- Job: front face and right front corner of a mobile robot's base, including that share of its deck. Datum: ground under the centre, x right, y back.
- Outside, continuous with the neighbours: 428 square at z 14, corners R75, 3.5° taper, deck at z 210 with a 13 mm bevelled edge.
- Neighbours' dovetail tongues (neck 6, head 10, length 6) at (−92, −189) and (189, −92), z 106 to 192. This panel slides down over them.
- Chassis at z 22: 10 mm spigots, 3.2 high, at (±70, −150), M5 screws from below.
- Caster plate at z 116, centre (142, −154), M4 on 64 by 38; up to 110 N.
- Deck ring 312 across, 6 thick, flush, with 13 mm wide ears out to M4 screws at (±66, −162). Cover plate: one more M4 at (147.5, −147.5).
- Range sensor: board front at y −191, z 147; two 16 mm transducers 26 apart; M2 at x ±21.5, 8.5 higher.
- 22 mm push switch at z 102, guarded against knocks.
- Four a year; bed 400 by 350.

With so many fixings on one panel, I want them all in one piece with the wall, and printing in PETG allows that. It is printed deck down with a 4 mm wall. Lugs, caster block and sensor bosses all grow out of the wall at 45°, so they need no props; the ring's ear pockets, the switch's recess and the tops of the openings do.

The caster's 110 N go into a block that fills the corner and runs into both walls, with four heat-set inserts from below. The lugs' pockets, 10.8 for the 10 mm spigots, place the panel before its screws go in. The dovetail grooves have 0.2 play and open downward with a lead-in, to suit the way the panel slides on.

The switch sits in a round recess 34 across and about 12 deep, where a passing leg won't press it. Two 12 mm ports let the sensor see out, and seats behind them bring the transducers close.

The model, in CadQuery:

```python
"""Skirt front. With the round recess for the main switch."""

import math
import cadquery as cq

HEIGHT, PITCH = 1320, 370
DECK_Z = HEIGHT - 3 * PITCH       # top of the base
RING_D = 300
RING_T, RING_LAP, EAR_W = 6, 6, 13  # the ring's lip and ears lie under the top plates
EDGE_SCREW, CORNER_SCREW = (66, 162), 147.5
SPIGOT_PLAY = 0.5
BOSS_D = 14
HEM_Z, HEM_W, HEM_R, SKIRT_TAPER = 14, 428, 75, 3.5
SHOULDER, SHOULDER_R = 13, 14
SKIRT_WALL = 4
VENT, VENT_Z = (36, 7), 175
PORT_D, PORT_PITCH, PORT_Z = 12, 26, 147
SWITCH_Z, SWITCH_RECESS_D, SWITCH_FACE = 102, 34, 197
SKIRT_SEAM = 92                   # from a face's middle to its seam, clear of the casters' blocks
SEAM_KNEE = 140                   # from here it runs square to the ring, under the top plates
SEAM_OUT, SEAM_POST, SEAM_Z = 189, 11, (106, 192)            # posts that carry the seams' dovetails
DOVETAIL, DOVETAIL_PLAY = (6, 10, 6), 0.2                    # neck, head and length
FRONT_LUG, LUG_W, LUG_H = (70, 150), 16, 20
LUG_PILOT, LUG_PLAY = (10, 3.2), 0.4                         # spigots on the chassis that locate the lugs, eight layers high
CHASSIS_Z = 16
CHASSIS_T = 6
CHASSIS_TOP = CHASSIS_Z + CHASSIS_T
CASTER_X, CASTER_Y, CASTER_H = 142, 154, 116
CASTER_HOLES = (64, 38)
CASTER_BLOCK = (80, 54, 16)                                 # width, depth and least height of the skirt's blocks that carry them
SENSOR_CAN = (16, 12)
SENSOR_HOLE, SENSOR_OUT = (21.5, 8.5), 191                  # a corner hole; from the robot's middle to the board's front
SENSOR_BOSS, SENSOR_PLAY = 10, 0.3
SWITCH_D = 22


def insert_r(thread):
    """Radius of the hole that the stock heat-set inserts ask for."""
    return (thread + 1) / 2


EDGE_SCREWS = [(-EDGE_SCREW[0], -EDGE_SCREW[1]), (EDGE_SCREW[0], -EDGE_SCREW[1])]
CORNER_SCREWS = [(CORNER_SCREW, -CORNER_SCREW)]
LUGS = [(-FRONT_LUG[0], -FRONT_LUG[1]), (FRONT_LUG[0], -FRONT_LUG[1])]


def ring_recess(play):
    """Room for the ring's lip and its two front ears."""
    ear_w = EAR_W + 2 * play
    return (
        cq.Workplane("XY", origin=(0, 0, DECK_Z))
        .circle(RING_D / 2 + RING_LAP + play)
        .extrude(-RING_T)
        .union(
            cq.Workplane("XY", origin=(0, 0, DECK_Z))
            .pushPoints([(x, y + 15) for x, y in EDGE_SCREWS])
            .slot2D(30 + ear_w, ear_w, 90)
            .extrude(-RING_T)
        )
        # The corners where the ears leave the lip
        .edges("|Z")
        .filter(lambda e: 1 - EDGE_SCREW[1] < e.Center().y < -1)
        .fillet(2)
    )


def skirt_block(inset):
    width, top = HEM_W - 2 * inset, DECK_Z - inset
    outline = cq.Sketch().rect(width, width).vertices().fillet(HEM_R - inset)
    return (
        cq.Workplane("XY", origin=(0, 0, HEM_Z))
        .placeSketch(outline)
        .extrude(top - HEM_Z, taper=SKIRT_TAPER)
        .faces(">Z")
        .edges()
        .chamfer(SHOULDER - inset / 2)
        # The chamfer's lower edge
        .edges(cq.selectors.BoxSelector((-HEM_W, -HEM_W, HEM_Z + 1), (HEM_W, HEM_W, top - 1), boundingbox=True))
        .fillet(SHOULDER_R - inset)
    )


def front_plane(out, z):
    """Looking at the base's front."""
    return cq.Workplane("XZ", origin=(0, -out, z))


def dovetail_points(play):
    neck, head, length = DOVETAIL
    return [(0, -neck / 2 - play), (length + play, -head / 2 - play), (length + play, head / 2 + play), (0, neck / 2 + play)]


def dovetail_groove():
    """Open below, where it has a lead-in."""
    lead_in = (
        cq.Workplane("XY")
        .polyline(dovetail_points(DOVETAIL_PLAY + 1)).close()
        .workplane(offset=1)
        .polyline(dovetail_points(DOVETAIL_PLAY)).close()
        .loft()
    )
    return lead_in.union(
        cq.Workplane("XY", origin=(0, 0, 1))
        .polyline(dovetail_points(DOVETAIL_PLAY)).close()
        .extrude(SEAM_Z[1] - SEAM_Z[0])
    )


def skirt_room():
    room = skirt_block(SKIRT_WALL)
    # Posts at the seams, lugs that stand on the chassis, bosses under the deck
    post = (
        cq.Workplane("XY")
        .box(2 * SEAM_POST, 40, DECK_Z, centered=(True, False, False))
        .translate((-SKIRT_SEAM, SEAM_POST - SEAM_OUT - 40, SEAM_Z[0]))
    )
    room = room.cut(post).cut(post.rotate((0, 0, 0), (0, 0, 1), 90))
    reach = HEM_W / 2 - FRONT_LUG[1]
    for x, y in LUGS:
        room = room.cut(
            cq.Workplane("YZ", origin=(x, y, CHASSIS_TOP))
            .polyline([(LUG_W / 2, 0), (-reach, 0), (-reach, LUG_H + reach + LUG_W / 2), (LUG_W / 2, LUG_H)]).close()
            .extrude(LUG_W / 2, both=True)
        )
    deck = cq.Workplane("XY", origin=(0, 0, DECK_Z))
    room = room.cut(deck.pushPoints(EDGE_SCREWS).rect(EAR_W + 9, EAR_W + 9).extrude(-RING_T - 12))
    deck = cq.Workplane("XY", origin=(0, 0, DECK_Z))
    room = room.cut(deck.pushPoints(CORNER_SCREWS).circle(BOSS_D / 2).extrude(-RING_T - 12))
    # A block in each corner puts the tower's weight straight onto a caster
    width, depth, low = CASTER_BLOCK
    reach = HEM_W / 2 - CASTER_Y
    room = room.cut(
        cq.Workplane("YZ", origin=(CASTER_X + width / 2, -CASTER_Y, CASTER_H))
        .polyline([(depth / 2, 0), (-reach, 0), (-reach, low + reach + depth / 2), (depth / 2, low)]).close()
        .extrude(width, both=True)
    )
    # Two bosses for each range sensor
    reach, half = HEM_W / 2 - SENSOR_OUT, SENSOR_BOSS / 2
    for x in (-SENSOR_HOLE[0], SENSOR_HOLE[0]):
        room = room.cut(
            cq.Workplane("YZ", origin=(x, -SENSOR_OUT, PORT_Z + SENSOR_HOLE[1]))
            .polyline([(0, -half), (-reach, -half), (-reach, half + reach), (0, half)]).close()
            .extrude(half, both=True)
        )
    return room


def skirt_panel():
    """One face of the skirt with the corner to its right, and its share of the deck."""
    shell = skirt_block(0).cut(skirt_room()).cut(ring_recess(SPIGOT_PLAY))
    shell = shell.cut(
        cq.Workplane("XY", origin=(0, 0, DECK_Z))
        .pushPoints(EDGE_SCREWS + CORNER_SCREWS)
        .circle(insert_r(4))
        .extrude(-RING_T - 12)
    )
    for radius, depth in ((LUG_PILOT[0] / 2 + LUG_PLAY, LUG_PILOT[1]), (insert_r(5), LUG_PILOT[1] + 13)):
        shell = shell.cut(
            cq.Workplane("XY", origin=(0, 0, CHASSIS_TOP)).pushPoints(LUGS).circle(radius).extrude(depth)
        )
    shell = shell.cut(
        cq.Workplane("XY", origin=(CASTER_X, -CASTER_Y, CASTER_H))
        .rarray(*CASTER_HOLES, 2, 2)
        .circle(insert_r(4))
        .extrude(12)
    )
    groove = dovetail_groove()
    shell = shell.cut(groove.translate((-SKIRT_SEAM, -SEAM_OUT, SEAM_Z[0])))
    shell = shell.cut(groove.rotate((0, 0, 0), (0, 0, 1), -90).translate((SEAM_OUT, -SKIRT_SEAM, SEAM_Z[0])))
    shell = shell.cut(front_plane(SEAM_OUT, VENT_Z).rect(*VENT).extrude(30).edges("|Y").fillet(2))
    shell = shell.cut(front_plane(SEAM_OUT, PORT_Z).rarray(PORT_PITCH, 1, 2, 1).circle(PORT_D / 2).extrude(30))
    # Seats that bring the transducers close behind the ports, and holes for the sensors' inserts
    shell = shell.cut(
        front_plane(SENSOR_OUT, PORT_Z)
        .rarray(PORT_PITCH, 1, 2, 1)
        .circle(SENSOR_CAN[0] / 2 + SENSOR_PLAY)
        .extrude(SENSOR_CAN[1] + SENSOR_PLAY)
    )
    shell = shell.cut(
        front_plane(SENSOR_OUT, PORT_Z + SENSOR_HOLE[1])
        .rarray(2 * SENSOR_HOLE[0], 1, 2, 1)
        .circle(insert_r(2))
        .extrude(7)
    )
    seam, knee = SKIRT_SEAM, SEAM_KNEE
    return shell.intersect(
        cq.Workplane("XY")
        .polyline([(0, 0), (-seam, -knee), (-seam, -HEM_W), (HEM_W, -HEM_W), (HEM_W, -seam), (knee, -seam)]).close()
        .extrude(DECK_Z + 1)
    )


cup_r, cup_back = SWITCH_RECESS_D / 2 + SKIRT_WALL, SWITCH_FACE - SKIRT_WALL
cone = cq.Solid.makeCone(
    cup_r, cup_r + 30 * math.tan(math.radians(30)), 30, cq.Vector(0, -cup_back, SWITCH_Z), cq.Vector(0, -1, 0)
)
cup = cq.Workplane(obj=cone).intersect(skirt_block(SKIRT_WALL / 2))

result = (
    skirt_panel()
    .union(cup)
    .cut(front_plane(SWITCH_FACE, SWITCH_Z).circle(SWITCH_RECESS_D / 2).extrude(30))
    .cut(front_plane(SWITCH_FACE, SWITCH_Z).circle(SWITCH_D / 2 + 0.15).extrude(-SKIRT_WALL))
)
```
